At the foot of a robot's upper arm is a round window, through which fitters reach the joint's screws. Its cover also has to hold the end of a cable conduit.

Datum: centre of the window's outer seat; z outward, y up in the cover's own plane.

- Window 84 mm wide, seat up to 104 mm.
- Four M4 threads at 46.5 mm radius, at 35, 145, 220 and 320 degrees.
- Conduit fitting: M25 thread, 10 mm long, with a 5 mm lock nut. Its hexagon is 37 mm over the corners.
- The fitting's shoulder sits at y 17.5, z −14.5. It points outward and toward −y, 50 degrees from the window's axis.
- Screw heads inside begin 43 mm below the seat.
- Load: the conduit's own weight and pull as the joint swings. The cables are jacketed, so the window need not be sealed.
- 300 a year.

The fitting sits inside the window at a slant, which a flat cover cannot offer. A welded or cast cover could, but one bend in the same sheet does it without tooling.

The part is a 102 mm disc of 3 mm S355, laser cut. A slot 44 mm wide runs from near the top out through the lower rim. The tongue is cut from the metal inside that slot and bent inward by 50 degrees at a 3 mm inner radius. It is 38 mm wide, just over the hexagon's corners, and ends in a round eye with a 25.5 mm hole. The slot leaves 3.5 mm on each side of the hexagon as the fitting comes out.

Sheet and nut take 8 mm of the 10 mm thread. The lock nut's corners reach up to 34 mm inward, which leaves 9 to the screw heads.

The part in FreeCAD (millimetres):

```python
"""Foot cover."""

import math
import FreeCAD as App
import Part
from FreeCAD import Vector

SHEET, BEND_R = 3, 3  # brackets: thickness, inner radius
CLEAR = {2.5: 2.9, 3: 3.4, 4: 4.5, 5: 5.5, 6: 6.6, 8: 9, 12: 13.5}


def polar(r, degrees):
    return r * math.cos(math.radians(degrees)), r * math.sin(math.radians(degrees))


BIG_THREAD = 25
COVER_D = 102
COVER_BOLTS = [polar(46.5, a) for a in (35, 145, 220, 320)]
OUTER_R = BEND_R + SHEET
TONGUE_ANGLE, TONGUE_ROOT, TONGUE_AT, TONGUE_W, SLOT_HALF = 50, 35, 20, 19, 22  # the foot cover's tongue, bent inward
COVER_BEND = App.Placement(Vector(0, TONGUE_ROOT, -BEND_R), App.Rotation())
COVER_MOUTH = (
    COVER_BEND
    * App.Placement(Vector(), App.Rotation(Vector(1, 0, 0), TONGUE_ANGLE))
    * App.Placement(Vector(0, -TONGUE_AT, OUTER_R), App.Rotation())
)

# The flat ring, open towards -y
slot_end = TONGUE_ROOT + 2
tip = -math.sqrt((COVER_D / 2) ** 2 - SLOT_HALF ** 2)
a, b = Vector(SLOT_HALF, tip, 0), Vector(-SLOT_HALF, tip, 0)
c, d = Vector(-SLOT_HALF, slot_end, 0), Vector(SLOT_HALF, slot_end, 0)
rim = Part.Arc(a, Vector(0, COVER_D / 2, 0), b).toShape()
sides = [Part.makeLine(b, c), Part.makeLine(c, d), Part.makeLine(d, a)]
plate = Part.Face(Part.Wire([rim] + sides)).extrude(Vector(0, 0, SHEET))
plate = plate.cut([Part.makeCylinder(CLEAR[4] / 2, SHEET + 2, Vector(x, y, -1)) for x, y in COVER_BOLTS])

# The tongue's root and its bend
root = Part.makeBox(2 * TONGUE_W, 3, SHEET, Vector(-TONGUE_W, TONGUE_ROOT, 0))
section = Part.Face(Part.makePolygon([
    Vector(-TONGUE_W, TONGUE_ROOT, 0),
    Vector(TONGUE_W, TONGUE_ROOT, 0),
    Vector(TONGUE_W, TONGUE_ROOT, SHEET),
    Vector(-TONGUE_W, TONGUE_ROOT, SHEET),
    Vector(-TONGUE_W, TONGUE_ROOT, 0),
]))
bend = section.revolve(COVER_BEND.Base, Vector(1, 0, 0), TONGUE_ANGLE)

# The tongue's round end, with the hole for the conduit's thread
a, b = Vector(TONGUE_W, 0, -SHEET), Vector(TONGUE_W, TONGUE_AT, -SHEET)
c, d = Vector(-TONGUE_W, TONGUE_AT, -SHEET), Vector(-TONGUE_W, 0, -SHEET)
end = Part.Arc(d, Vector(0, -TONGUE_W, -SHEET), a).toShape()
sides = [Part.makeLine(a, b), Part.makeLine(b, c), Part.makeLine(c, d)]
tongue = Part.Face(Part.Wire(sides + [end])).extrude(Vector(0, 0, SHEET))
tongue = tongue.cut(Part.makeCylinder((BIG_THREAD + 0.5) / 2, SHEET + 2, Vector(0, 0, -SHEET - 1)))
tongue = tongue.transformed(COVER_MOUTH.toMatrix())

cover = plate.multiFuse([root, bend, tongue]).removeSplitter()

result = cover
Part.show(result)
```
